- Pressed at either end by a thumb, this rocker closes one of two small switches on a radio transmitter.
- Datum: its pivot axis, x along the rocker, y toward the user.
- Bearings: two cheeks 4.4 mm apart, each with a slot 3.1 mm wide, open at the back. A circuit board at y -1.6 closes the slots.
- Switches: plungers at x ±6.5, tops at y 3.4; they close after 0.4 mm and may be pressed 0.8 mm.
- Case wall: from y 6.4 to 8.6, with an opening 11.2 x 4.6 mm. The rocker mustn't fall out through it, and the opening's ends may stop it.
- Must stand proud of the wall and feel positive; bright finish.
- 12,000 a year.

The swing comes first: 7° moves a point at 6.5 mm by 0.8 mm, which closes the switch and then has to stop. A fin passes through the 11.2 mm opening, and its side meets the opening's end; if it is 9 mm long, it does so at 7°. The case stops the tilt, but most of a hard thumb's push goes through the axle into the board. The axle then sinks 0.1 mm and shifts 0.05 mm in its slots, so that with a 9 mm fin the rocker presses the plunger 0.9 mm, 0.1 mm more than it may. The fin is therefore 9.4 mm long and stops the tilt at 5.75°, or at 6° with that play: the plunger then stops at 0.77 mm, and even without the play at 0.64 mm, where the switch has closed.

Under the wall lies a bar 17 mm long. It covers both plungers and can't pass the opening. It is just under 2 mm thick, so that its raised end stays 0.2 mm clear of the wall.

A leg leads down to a 3 mm axle, moulded in one with the rest and 7.2 mm long. It drops into the slots from behind, and the board keeps it there with 0.1 mm to spare. The body is 4.2 mm wide. The fin rises 3 mm above the wall, with a point in the middle to feel for. ABS is chosen because it takes chrome.

The model, in OpenSCAD:

```openscad
// Trim rocker. Drawn flat about its pivot: x along it, y toward the face.

$fn = 96;

WALL = 2.2;
PLAY = 0.2;
TRIM_W = 4.2;
TRIM_FIN = 9.4;
TRIM_BAR = 17;
TRIM_SWING = 5.75;  // here the fin's side meets the end of the case's opening
TRIM_PIVOT_D = 3;
CHEEK_T = 1.4;
MAIN_Z = -10.2;
TACT_H = 5;
TRIM_Z = MAIN_Z + TRIM_PIVOT_D / 2 + 0.1;

// A whole outline from its right half.
function both_sides(half) =
    concat(half, [for (i = [len(half) - 1 : -1 : 0]) [-half[i][0], half[i][1], half[i][2]]]);

function xy(p) = [p[0], p[1]];
function unit(v) = v / norm(v);

// The points of one corner [x, y, r], between its neighbours.
function corner(before, p, after) =
    p[2] == 0 ? [xy(p)] :
    let (
        come = unit(xy(p) - xy(before)),
        go = unit(xy(after) - xy(p)),
        turn = atan2(cross(come, go), come * go),
        side = sign(turn),
        reach = p[2] * tan(abs(turn) / 2),
        centre = xy(p) - come * reach + side * p[2] * [-come[1], come[0]],
        start = atan2(come[1], come[0]) - 90 * side,
        steps = ceil($fn * abs(turn) / 360)
    )
    [for (i = [0 : steps])
        let (a = start + turn * i / steps)
        centre + p[2] * [cos(a), sin(a)]];

// The face inside the rounded corners.
module outline(corners) {
    n = len(corners);
    polygon([for (k = [0 : n - 1])
        each corner(corners[(k + n - 1) % n], corners[k], corners[(k + 1) % n])]);
}

TACT_TOP = MAIN_Z + TACT_H;

under = TACT_TOP - TRIM_Z;
top = 3 - TRIM_Z;
over = (-WALL - TRIM_Z - PLAY - TRIM_BAR / 2 * sin(TRIM_SWING)) / cos(TRIM_SWING);  // the bar's end stays clear of the shell
half = [
    [TRIM_PIVOT_D / 2, 0, 0],
    [2, under, 0],
    [TRIM_BAR / 2, under, 0.4],
    [TRIM_BAR / 2, over, 0],
    [TRIM_FIN / 2, over, 0],
    [TRIM_FIN / 2, top - 1.6, 0.4],
    [3.2, top - 1.2, 0],
    [2.6, top - 1.6, 0],
    [1.4, top - 1, 0],
    [0.9, top, 0.3]
];

module rocker() {
    linear_extrude(height = TRIM_W, center = true)
        outline(both_sides(half));
    cylinder(d = TRIM_PIVOT_D, h = TRIM_W + 2 * CHEEK_T + 0.2, center = true);
}

rocker();
```
